- Joint just above an exoskeleton's knee. It lets the lower leg turn about the thigh's axis, 20° each way, and must stop there.
- Datum: the base of the knee's prosthetic pyramid, z = 0, positive up.
- Below: a standard four-screw pyramid, 15 mm high, on a dome of 26 mm radius and 32 mm diameter. It takes M8 set screws at z = 10.5.
- Above: a 20 mm rod on the same axis, ending at z = 21. A 6 x 32 mm pin crosses it at z = 40.
- Bearings: two plain bushes, 20 x 23 x 15 mm, and a thrust washer, 10 x 20 x 1.5 mm.
- The thigh ends 85 mm above the datum at its lowest.
- Loads: 540 N down, 60 N m of bending from the knee. In swing the lower leg hangs from this joint.
- Dirt and rain; ten a year.

Bending decides the length. I set the bushes at z = 21 to 36 and 55 to 70, so their middles are 34 mm apart. The 60 N m then puts 1765 N on each, or 5.9 MPa. The housing ends at 70 mm, clear of the thigh.

It is turned and bored from 7075-T6. The lower end is a 38 mm pyramid receiver with a spherical seat and four M8 threads. A 3 mm floor separates it from the thrust washer, which carries the 540 N.

The rod's cross pin does two more jobs. It passes between the bushes through a slot milled in both walls, 6.2 mm high and 16.2 mm long. The slot's ends stop the pin at 20° each way, and its upper edge hangs on the pin in swing. The body is 36 mm across at the slot, which leaves 6.5 mm of wall there.

Two rubber seals keep out dirt and rain. Beside the pin, 10 mm of the slot's length would lie open to the rod in each wall, so a sleeve 25 mm long, with a 32 mm bore and a 1 mm wall, is stretched over the 36 mm body from z = 30 to 55. It goes on from below, once the pin is in and before the knee is fitted. The pin's ends stay 2 mm inside the body's surface, clear of the sleeve. The upper bush would be bare from above, so a 20 mm V-ring sits on the rod with its lip on the housing's top face. It goes on the rod before the housing, and takes about 6 of the 15 mm that are free under the thigh.

The part in FreeCAD (millimetres):

```python
"""Yaw housing. Sits on the knee's pyramid, whose base is z = 0, and turns on the slide rod in two bushes. The rod's cross pin, in a slot, keeps it on and ends its turn."""

import math
import FreeCAD as App
import Part
from FreeCAD import Vector

YAW = 20
LEAD_IN = 0.5
END_PLAY = 0.1
YAW_L, YAW_D, YAW_BAND, YAW_NECK = 70, 36, 12, (32, 25)  # up from the knee's pyramid
YAW_FLOOR, YAW_BUSH, YAW_WASHER = 21, (23, 15), (10, 20, 1.5)  # two bushes 20 x 23 x 15, their middles 34 apart, and a thrust washer
YAW_PIN, YAW_PIN_Z = (6, 32), 40
DOME_D = 32
DOME_R = 26
PYRAMID = (12.5, 4.5, 15)
PYRAMID_SLOPE = 10
RECEIVER_D, RECEIVER_BORE, RECEIVER, SET_SCREW_Z = 38, 22.5, (1, 20), 10.5


def polar(r, angle):
    return r * math.cos(math.radians(angle)), r * math.sin(math.radians(angle))


def section_point(d, z):
    """A point of the turned outline, from its diameter and z."""
    return Vector(d / 2, 0, z)


DOME_CENTRE = -math.sqrt(DOME_R**2 - (DOME_D / 2) ** 2)


def dome_point(d):
    """The point of the spherical seat at a diameter."""
    return section_point(d, DOME_CENTRE + math.sqrt(DOME_R**2 - (d / 2) ** 2))


def set_screw_faces(out):
    """Four planes parallel to the pyramid's faces, so far out from them."""
    reach = PYRAMID[0] / 2 + (SET_SCREW_Z - PYRAMID[1]) * math.tan(math.radians(PYRAMID_SLOPE))
    level, fall = polar(1, PYRAMID_SLOPE)
    faces = []
    for a in (0, 90, 180, 270):
        normal = Vector(*polar(level, a), -fall)
        faces.append((Vector(*polar(reach, a), SET_SCREW_Z) + normal * out, normal))
    return faces


(neck, neck_top), (seat, _), (pin, long) = YAW_NECK, YAW_BUSH, YAW_PIN
roof, band, recess, web = PYRAMID[2] + 1.5, YAW_L - YAW_BAND, YAW_WASHER[1] + 0.2, YAW_FLOOR - YAW_WASHER[2]
rim = 2 * math.sqrt(DOME_R**2 - (RECEIVER[0] - DOME_CENTRE) ** 2)
outside = [
    (RECEIVER_D - 2, RECEIVER[0]),
    (RECEIVER_D, RECEIVER[0] + 1),
    (RECEIVER_D, RECEIVER[1]),
    (neck, RECEIVER[1] + 3),
    (neck, neck_top),
    (YAW_D, neck_top + 3),
    (YAW_D, band - 1),
    (RECEIVER_D, band),
    (RECEIVER_D, YAW_L - LEAD_IN),
    (RECEIVER_D - 2 * LEAD_IN, YAW_L),
]
inside = [
    (seat + 2 * LEAD_IN, YAW_L),
    (seat, YAW_L - LEAD_IN),
    (seat, YAW_FLOOR),
    (recess, YAW_FLOOR),
    (recess, web),
    (0, web),
    (0, roof),
    (RECEIVER_BORE, roof),
]
sweep_y = (long / 2 - 0.1 * pin) * math.sin(math.radians(YAW)) + pin / 2 * math.cos(math.radians(YAW))

# the outline, closed by the receiver's spherical seat
bore_end, rim_end = dome_point(RECEIVER_BORE), section_point(rim, RECEIVER[0])
outline = Part.makePolygon([rim_end] + [section_point(d, z) for d, z in outside + inside] + [bore_end])
dome = Part.Arc(bore_end, dome_point((RECEIVER_BORE + rim) / 2), rim_end).toShape()
profile = Part.Face(Part.Wire(outline.Edges + [dome]))
body = profile.revolve(Vector(0, 0, 0), Vector(0, 0, 1), 360)

# the pin's slot; a rubber sleeve over the body covers it
r = pin / 2 + END_PLAY
y = sweep_y - r
low, high = YAW_PIN_Z - r, YAW_PIN_Z + r
slot = Part.Wire([
    Part.LineSegment(Vector(-YAW_D, -y, low), Vector(-YAW_D, y, low)).toShape(),
    Part.Arc(Vector(-YAW_D, y, low), Vector(-YAW_D, sweep_y, YAW_PIN_Z), Vector(-YAW_D, y, high)).toShape(),
    Part.LineSegment(Vector(-YAW_D, y, high), Vector(-YAW_D, -y, high)).toShape(),
    Part.Arc(Vector(-YAW_D, -y, high), Vector(-YAW_D, -sweep_y, YAW_PIN_Z), Vector(-YAW_D, -y, low)).toShape(),
])
body = body.cut(Part.Face(slot).extrude(Vector(2 * YAW_D, 0, 0)))

for origin, normal in set_screw_faces(14):
    body = body.cut(Part.makeCylinder(8 / 2, 13, origin, normal * -1))

result = body
Part.show(result)
```
